Two of the four propellers on a small crash-prone aircraft turn anticlockwise seen from above, at up to 45,000 rpm. The propeller may be 76.2 mm across, sits on a flat face 8.6 mm wide with a 1.5 mm pilot pin 3.5 mm high, and is held by two M2 screws, 8 mm long under the head, in threads 5 mm apart and 2.7 mm deep. It gives up to 5 N of thrust from up to 0.035 N m and must still push at 33 m/s; 1,600 a year.

Hits call for a tough plastic and the twisted blades for a mould, so this is injection moulded polycarbonate.

There are three blades. At three quarters of the radius the chord advances 71 mm a turn, 53 m/s at full speed, so the blade still bites at 33.

Spin loads it most. Each blade weighs about 0.45 g, centred 19.5 mm out, and pulls with 195 N. The root is 2.4 mm thick with 14.6 mm² of section, so it sees 13 MPa before bending, against a yield of about 60. A 0.7 mm fillet eases it into the hub. Outboard the blade is 1.2 mm thick, thinning to 1.1 at the tip.

The hub is 5.5 mm high, so the screws enter 2.5 mm of the 2.7 available. Its 1.55 mm bore centres on the pin. Two pockets from below thin the hub between the screws. The gate is on the axis, feeding the blades alike, and the bore's countersink removes its mark.

The part in FreeCAD (millimetres):

```python
"""CCW propeller."""

import math
import FreeCAD as App
import Part
from FreeCAD import Vector

SIDES = (-1, 1)
M2_CLEAR = 2.2
PROP_D, BLADES, HUB_D, HUB_H = 76.2, 3, 10, 5.5
PROP_SCREW_PITCH, PROP_SCREW_ANGLE, PROP_BORE, PROP_HOLE = 5, 90, 1.55, M2_CLEAR
DRAFT = 1
HUB_POCKET_R, HUB_POCKET_D, HUB_POCKET_H = 2.6, 1.8, 4.2
GATE_D, ROOT_FILLET = 2.4, 0.7  # the bore's countersink takes the sprue off
BLADE = [(3.2, 3.1, -3, 2.7, 20, 2.5), (5, 3.2, -3.1, 2.8, 23, 2.4), (7.5, 3.9, -3.6, 2.9, 29, 1.9), (11, 5.1, -4.3, 3.1, 29, 1.4),
         (15, 5.7, -4.5, 3.1, 27, 1.25), (20, 6, -4.2, 3.1, 26, 1.2), (25, 5.7, -3.8, 3, 23, 1.2),
         (30, 5, -3.3, 2.9, 21, 1.2), (34, 3.8, -3, 2.8, 20, 1.2), (36.6, 2.5, -2.8, 2.6, 19, 1.15),
         (PROP_D / 2 - 0.1, 0.4, -2.6, 2.3, 18, 1.1)]
EDGE_T, CAMBER = 0.7, 0.04
CHORD_STATIONS = [0, 0.015, 0.06, 0.15, 0.3, 0.55, 0.78, 0.93, 1]
FULLNESS = [0, 0.52, 0.84, 0.97, 1, 1, 0.9, 0.6, 0]
Z_AXIS = Vector(0, 0, 1)


def turned(point, angle):
    c, s = math.cos(math.radians(angle)), math.sin(math.radians(angle))
    return (point[0] * c - point[1] * s, point[0] * s + point[1] * c, *point[2:])


PROP_HOLES = [turned((side * PROP_SCREW_PITCH / 2, 0), PROP_SCREW_ANGLE) for side in SIDES]


def blade_lines(radius, lead, trail, height, angle, thickness):
    """Points on the underside and the back of a cambered aerofoil, for a blade along x that turns anticlockwise."""
    slope, chord, depth = math.tan(math.radians(angle)), lead - trail, thickness / math.cos(math.radians(angle))
    return [[Vector(radius, lead - f * chord, height + (0.5 - f) * chord * slope + 4 * CAMBER * chord * f * (1 - f)
                    + way * (depth * full + EDGE_T * f * (1 - full)) / 2)
             for f, full in zip(CHORD_STATIONS, FULLNESS)] for way in SIDES]


def blade_section(*row):
    """One curve from the trailing edge round the nose and back."""
    under, over = blade_lines(*row)
    run = [math.sqrt(f) for f in CHORD_STATIONS]
    curve = Part.BSplineCurve()
    curve.interpolate(Points=under[:0:-1] + over, Parameters=[-t for t in run[:0:-1]] + run)
    return Part.Wire([curve.toShape(), Part.LineSegment(over[-1], under[-1]).toShape()])


def hub_pocket():
    return Part.makeCone(HUB_POCKET_D / 2, HUB_POCKET_D / 2 - HUB_POCKET_H * math.tan(math.radians(DRAFT)), HUB_POCKET_H)


def blade():
    # solid, not ruled, not closed, degree up to 8
    return Part.makeLoft([blade_section(*row) for row in BLADE], True, False, False, 8)


def is_root_edge(edge):
    """A long edge where a blade meets the side of the hub."""
    return (isinstance(edge.Curve, Part.BSplineCurve) and edge.Length > 1
            and all(math.hypot(v.X, v.Y) < HUB_D / 2 + 0.1 for v in edge.Vertexes))


def hub_and_blades():
    hub = Part.makeCone(HUB_D / 2 + HUB_H * math.tan(math.radians(DRAFT)), HUB_D / 2, HUB_H)
    hub.rotate(Vector(), Z_AXIS, 180)  # keeps the seam clear of the blades
    hub = hub.makeFillet(0.3, [e for e in hub.Edges if e.CenterOfMass.z > HUB_H - 0.01])
    one = blade()
    body = hub.fuse([one.rotated(Vector(), Z_AXIS, i * 360 / BLADES) for i in range(BLADES)])
    return body.makeFillet(ROOT_FILLET, [e for e in body.Edges if is_root_edge(e)])


def make_ccw_propeller():
    cuts = [Part.makeCylinder(PROP_BORE / 2, HUB_H)]
    cuts += [Part.makeCylinder(PROP_HOLE / 2, HUB_H, Vector(*hole, 0)) for hole in PROP_HOLES]
    cuts.append(Part.makeCone(GATE_D / 2, PROP_BORE / 2, (GATE_D - PROP_BORE) / 2))
    cuts += [hub_pocket().translated(Vector(side * HUB_POCKET_R, 0, 0)) for side in SIDES]
    return hub_and_blades().cut(cuts)


result = make_ccw_propeller()
Part.show(result)
```
